One pole of four mains outlets, 24.4 mm apart, has to be joined and brought out to push-on terminals for 6.3×0.8 mm tabs behind the first and last outlets, carrying 15 A without solder. Height is counted from the joint between the outlet block and its rear cover: the outlet's face is at +22.9 mm, a 2×4 mm plug blade comes down to +10.9 mm, and live metal must stay below +17.9 mm; each pocket is 6×6.2 mm at the joint, with a niche 4.1 mm wide beside it that ends in a stop at +6.1 mm. The cover gives a trough 9.4 mm deep, with notches for 0.8 mm strip 1.55 mm to one side of the blades' centres and a 1.2 mm floor slotted for the tabs; a plug, which grips on three such poles, should pull out with 10 to 50 N, and each unit uses three of these parts, so 60,000 a year.

With no solder allowed, contacts, bar and tabs are one stamping. At 60,000 a year a progressive die pays for itself, and hard-rolled brass C260, 0.8 mm thick and tinned, serves as spring, conductor and standard tab.

The bar stands on edge and is 8.5 mm deep, so 15 A gives 2.2 A/mm². A 5 mm wide neck joins it to each contact. The contact's foot is a U, 6 mm high, that fits under the pocket's stop and takes the pull of a plug.

Two leaves, 5.4 mm wide, rise from the U and close to 1.5 mm, then flare to a 3.3 mm mouth that ends at +17.6 mm. The blade spreads each leaf by 0.25 mm and passes the grip by about 4 mm. Counting the leaf from the U's mid-height, 12.1 mm below the grip, gives about 11 N. Six leaves at a friction of 0.3 hold a plug with about 19 N, which is still to be tested.

CAD program (CadQuery, mm):

```python
"""Quad rail."""

from math import cos, radians, sin
import cadquery as cq

PITCH = 24.4
WALL = 1.2
STRIP, TAB_W, TAB_L, TAB_LEAD, TAB_HOLE, TAB_HOLE_AT = 0.8, 6.3, 8, 0.9, 1.7, 4
CORNER_R = 0.4  # of stamped outlines
U_GAP, U_H, FOLD_R = 2.3, 6, 0.7  # neighbouring poles are 3.1 apart where the pockets open
LEAF_W, LEAF_ROOT, LEAF_L, LEAF_TIP, LEAF_R = 5.4, 10.5, 5, 2.1, 1.6
TOE_IN, FLARE = 5, 25
NECK_L, NECK_RELIEF, TAIL_X = 0.9, 0.4, (U_GAP + STRIP) / 2
RAIL_W, RAIL_END = 8.5, 5
RAIL_BACK = NECK_L + RAIL_W
TAB_TIP = RAIL_BACK + WALL + TAB_L
ON_BASE = (True, True, False)


def span(ways):
    return (ways - 1) * PITCH


def spots(ways):
    return [(0, i * PITCH - span(ways) / 2) for i in range(ways)]


def tab_rows(ways):
    return sorted({-span(ways) / 2, span(ways) / 2})


def tab(x, root, tip):
    """The corners of a quick-connect tab that points to -y."""
    left, right = x - TAB_W / 2, x + TAB_W / 2
    return [(left, root), (left, tip + TAB_LEAD), (left + TAB_LEAD, tip), (right - TAB_LEAD, tip), (right, tip + TAB_LEAD), (right, root)]


def sides(point, lean, bend=0):
    """The inner and outer corners of a leaf, either side of a point on its centre line."""
    reach = STRIP / 2 / cos(radians(bend / 2))
    dx, dz = reach * cos(radians(lean)), reach * sin(radians(lean))
    return (point.x - dx, point.y + dz), (point.x + dx, point.y - dz)


def at(corner):
    """Selects the edge across the leaf at a corner of its profile."""
    return cq.selectors.NearestToPointSelector((corner[0], 0, corner[1]))


def jaws():
    """The blade comes down the z axis; the U stands on z = 0, and its neck reaches down to the rail."""
    knee = cq.Vector(TAIL_X, LEAF_ROOT)
    throat = knee + cq.Vector(-sin(radians(TOE_IN)), cos(radians(TOE_IN))) * LEAF_L
    tip = throat + cq.Vector(sin(radians(FLARE)), cos(radians(FLARE))) * LEAF_TIP

    root_in, root_out = sides(cq.Vector(TAIL_X, U_H), 0)
    knee_in, knee_out = sides(knee, -TOE_IN / 2, TOE_IN)
    throat_in, throat_out = sides(throat, (FLARE - TOE_IN) / 2, FLARE + TOE_IN)
    tip_in, tip_out = sides(tip, FLARE)
    leaves = (
        cq.Workplane("XZ")
        .polyline([root_in, knee_in, throat_in, tip_in, tip_out, throat_out, knee_out, root_out])
        .close()
        .extrude(LEAF_W / 2, both=True)
        .edges(at(knee_in) + at(throat_out))
        .fillet(LEAF_R)
        .edges(at(knee_out) + at(throat_in))
        .fillet(LEAF_R + STRIP)
        .mirror("YZ", union=True)
    )

    depth = LEAF_W + FOLD_R  # inside the U
    pocket = (
        cq.Workplane("XY", origin=(0, -LEAF_W / 2 + depth / 2, 0))
        .box(U_GAP, depth, U_H, centered=ON_BASE)
        .edges("|Z and >Y")
        .fillet(FOLD_R)
    )
    u = (
        cq.Workplane("XY", origin=(0, -LEAF_W / 2 + (depth + STRIP) / 2, 0))
        .box(U_GAP + 2 * STRIP, depth + STRIP, U_H, centered=ON_BASE)
        .edges("|Z and >Y")
        .fillet(FOLD_R + STRIP)
        .cut(pocket)
    )
    neck = cq.Workplane("XY", origin=(TAIL_X, -NECK_RELIEF / 2, -NECK_L)).box(
        STRIP, LEAF_W - NECK_RELIEF, NECK_L, centered=ON_BASE
    )
    return u.union(leaves).union(neck)


ways = 4

end, contact = span(ways) / 2 + RAIL_END, jaws()
tabs = [corner for row in tab_rows(ways) for corner in tab(row, -RAIL_BACK, -TAB_TIP)]
bar = (
    cq.Workplane("YZ", origin=(U_GAP / 2, 0, 0))
    .polyline([(-end, -RAIL_BACK), *tabs, (end, -RAIL_BACK), (end, -NECK_L), (-end, -NECK_L)])
    .close()
    .extrude(STRIP)
    .edges("|X")
    .fillet(CORNER_R)
    .faces(">X")
    .workplane(origin=(0, 0, 0))
    .pushPoints([(row, TAB_HOLE_AT - TAB_TIP) for row in tab_rows(ways)])
    .hole(TAB_HOLE)
)
for x, y in spots(ways):
    bar = bar.union(contact.translate((x, y, 0)))

result = bar
```
